Behind a motor's winding, loose supply leads loop inside the case next to a spinning, greased rotor. A guard must keep them apart. Distances run rearward from the end turns; 1,000 a year.

- Rotor: 26 mm across at 5,000 rpm; its magnets, 30.6 mm across, end at −4 mm. At assembly its 28 mm bearing passes through from the front.
- Winding supports: inner edges on a 32.4 mm circle, reaching from −5 to 0 mm.
- Case: 51 mm bore. Leads enter from above, centred at 23.5 mm, and need at least 7 mm of radial room.
- The next housing's end face stands at 36.5 mm and keeps the guard in place.
- A two-pole socket with a 5 mm stem must be held at 20 mm radius, at the rear end. It slides in from the side and clips over a wall 1.6 mm thick. Its stem then enters a 5.5 mm hole in the next housing, which keeps the guard from turning and the socket from sliding out.
- Up to 460 V on the leads; flame-retardant.

Leads outside, rotor inside: the answer is a tube with a flange at its rear. The bore is 30 mm at the front, which clears the turning rotor by 2 mm and lets the 28 mm bearing through. The outside starts at 33.6 mm and leaves over 8 mm to the case for the leads.

A 2 mm long pilot, 32.2 mm across, centres the front inside the winding supports, and the step behind it rests on them. The pilot ends 2 mm behind the magnets, which are wider than the bore. The flange is 50.8 mm across, and its back ends 0.5 mm short of the next housing. The guard is thus held at both ends without a screw.

A gap of 0.1 mm would be too little. The moulded length can vary by 0.15 mm, and the winding supports, which stand on a stack of 80 sheets, by half a sheet or 0.25 mm. The guard could then come out 0.3 mm too long, keep the housings from closing and press on the winding supports. Of the 0.5 mm, 0.1 mm is left in that case. In the opposite case the guard can slide by 0.9 mm, and 1.1 mm of its pilot still stays inside the supports.

A notch 5.1 mm wide, open at the rim, takes the socket's stem. The flange is 1.6 mm thick to suit its clip.

It is moulded in flame-retardant PBT with glass. The bore, and the outside behind the pilot, have 0.6° of draft toward the flange, so the wall stays near 1.8 mm. A 0.5 mm fillet joins tube and flange.

The part in CadQuery (millimetres):

```python
"""Lead guard."""

import math
import cadquery as cq

PLATE_T = 11
CASE_L = 128
Y_CAP = PLATE_T + CASE_L
EDGE = 0.3
BORE = 51
SPIGOT_L = 5.5
SHEETS = 80
SHEET_T = 0.5
Y_STACK = 52
STACK_L = SHEETS * SHEET_T
BOBBIN_T = 1
END_BUILD = 4
Y_COIL_END = Y_STACK + STACK_L + BOBBIN_T + END_BUILD
GUARD_BORE, GUARD_D, GUARD_PILOT, GUARD_PILOT_L, GUARD_T, GUARD_PLAY, GUARD_DRAFT, GUARD_ROOT = 30, 33.6, 32.2, 2, 1.6, 0.1, 0.6, 0.5
GUARD_GAP = 0.5  # to the next housing; the moulding can add 0.15 and the winding supports 0.25
Y_GUARD = Y_CAP - SPIGOT_L - GUARD_GAP  # its flange's back
WIRE_R = 20
STALK_D = 5
GUARD_L = Y_GUARD - Y_COIL_END
GUARD_TAPER = 2 * math.tan(math.radians(GUARD_DRAFT))
GUARD_OUTSIDE = [(GUARD_PILOT, -GUARD_PILOT_L, EDGE), (GUARD_PILOT, 0), (GUARD_D, 0), (GUARD_D + GUARD_TAPER * GUARD_L, GUARD_L - GUARD_T),
                 (BORE - 2 * GUARD_PLAY, GUARD_L - GUARD_T, EDGE), (BORE - 2 * GUARD_PLAY, GUARD_L)]
GUARD_INSIDE = [(GUARD_BORE, -GUARD_PILOT_L), (GUARD_BORE + GUARD_TAPER * (GUARD_L + GUARD_PILOT_L), GUARD_L)]


def chamfered(rows, inside=False):
    """The rows as (diameter, z) points, with each chamfer drawn; a chamfer at an end runs to the end face."""
    points, face = [], 1 if inside else -1
    for k, (d, z, *cut) in enumerate(rows):
        if not cut:
            points.append((d, z))
            continue
        for near in (k - 1, k + 1):
            to_d, to_z = rows[near][:2] if 0 <= near < len(rows) else (d + face, z)
            run = math.sqrt(((to_d - d) / 2) ** 2 + (to_z - z) ** 2)
            points.append((d + (to_d - d) * cut[0] / run, z + (to_z - z) * cut[0] / run))
    return points


def half_section(outside, inside=None):
    """Half a turned section, solid to the axis unless it has an inside."""
    outer = chamfered(outside)
    inner = chamfered(inside, True) if inside else [(0, outer[0][1]), (0, outer[-1][1])]
    return cq.Workplane("XZ").polyline([(d / 2, z) for d, z in inner + outer[::-1]]).close()


# It shuts the leads and their slack off from the rotor and its grease; the notch holds the two-pole socket
part = half_section(GUARD_OUTSIDE, GUARD_INSIDE).revolve(360, (0, 0, 0), (0, 1, 0))
part = (
    part.edges()
    .filter(lambda e: abs(e.Center().z - (GUARD_L - GUARD_T)) < 0.01)
    .sort(lambda e: e.Length())[0]
    .fillet(GUARD_ROOT)
)
notch = (
    cq.Workplane("XY", origin=(0, 0, GUARD_L))
    .center(WIRE_R + STALK_D, 0)
    .slot2D(2 * STALK_D + STALK_D + GUARD_PLAY, STALK_D + GUARD_PLAY)
    .extrude(-GUARD_T - GUARD_ROOT)
)

result = part.cut(notch)
```
